Six claws hold the tool in our spindle. When the drawbar releases them, something must fold them inward and keep them evenly spaced. That is this part's job. It sits above them in the shaft, pushed down by a coil spring.

Heights are upward from the spindle face, with a tool clamped. The shaft's bore is 26 mm from 61 to 84 mm, and opens to 33 mm below that. The claws' rear ends slope at 15° to the flat, from 53 mm high at 8.1 mm radius down to 51.8 mm at 12.6 mm radius. Each has a radial tongue 2.9 mm wide, standing up to 55 mm, at 60° spacing. The spring is 20 mm outside and 16 mm inside, 27 mm long when free, 9.3 N/mm, and rests on a washer at 82 mm. Allow it 18 mm of length.

The clamping cone, up to 16.6 mm across here, passes through the middle. On release your part follows the claws down by 1.6 mm. We need 400 a year.

Spring force alone closes the claws: 9 mm × 9.3 N/mm = 84 N when clamped, and still 69 N after the 1.6 mm of travel. The lower end is a hollow 15° cone that matches the claws' sloping ends, so the push also presses them inward.

Three milling passes across this end cut six slots, 3 mm wide. The claws' 2.9 mm tongues slide in them with 0.1 mm of play, which holds the 60° spacing. The slots end at 56 mm, 1 mm above the tongues, so the load stays on the cone.

The part is turned from 42CrMo4. At 25.94 mm outside it slides in the shaft's 26 mm bore, guided over 15 mm when clamped. The bore is 17 mm, to pass the clamping cone. From 64 mm up it widens to 20.5 mm, and the step is the spring's seat. The top is at 76 mm, 6 mm below the washer.

The model, in build123d:

```python
"""Claw spacer."""

from collections import namedtuple
from math import dist, radians, tan
from build123d import *

Section = namedtuple("Section", "outside inside")
UP = (Align.CENTER, Align.CENTER, Align.MIN)
CLAWS = 6
REAR_PAD_R = 8.1
CLAW_END = 53
CLAW_SLOPE = tan(radians(15))
TONGUE_H = 2


def on_slope(radius):
    return radius, CLAW_END - (radius - REAR_PAD_R) * CLAW_SLOPE


CLAW_SPACER_TOP, CLAW_SPRING_SEAT, TONGUE_SLOT_W, TONGUE_SLOT_TOP = 76, 64, 3, CLAW_END + TONGUE_H + 1
CLAW_SPACER = Section([(12.97, on_slope(12.6)[1]), (12.97, CLAW_SPACER_TOP, 0.5)],
                      [on_slope(12.6), on_slope(8.5), (8.5, CLAW_SPRING_SEAT), (10.25, CLAW_SPRING_SEAT), (10.25, CLAW_SPACER_TOP)])


def chamfered(chain, side):
    """The corners of an outside (side 1) or a bore (side -1), with the chamfers worked in."""
    ends = [(chain[0][0] - side, chain[0][1]), *chain, (chain[-1][0] - side, chain[-1][1])]
    points = []
    for before, (r, z, *size), after in zip(ends, chain, ends[2:]):
        for to_r, to_z, *_ in (before, after) if size else ():
            share = size[0] / dist((r, z), (to_r, to_z))
            points.append((r + (to_r - r) * share, z + (to_z - z) * share))
        if not size:
            points.append((r, z))
    return points


def turned(outside, inside):
    with BuildPart() as body:
        with BuildSketch(Plane.XZ):
            Polygon(*chamfered(outside, 1), *chamfered(inside, -1)[::-1], align=None)
        revolve(axis=Axis.Z)
    return body.part


with BuildPart() as spacer:
    add(turned(*CLAW_SPACER))
    with PolarLocations(10, CLAWS):
        Box(8, TONGUE_SLOT_W, TONGUE_SLOT_TOP, align=UP, mode=Mode.SUBTRACT)

result = spacer.part
```
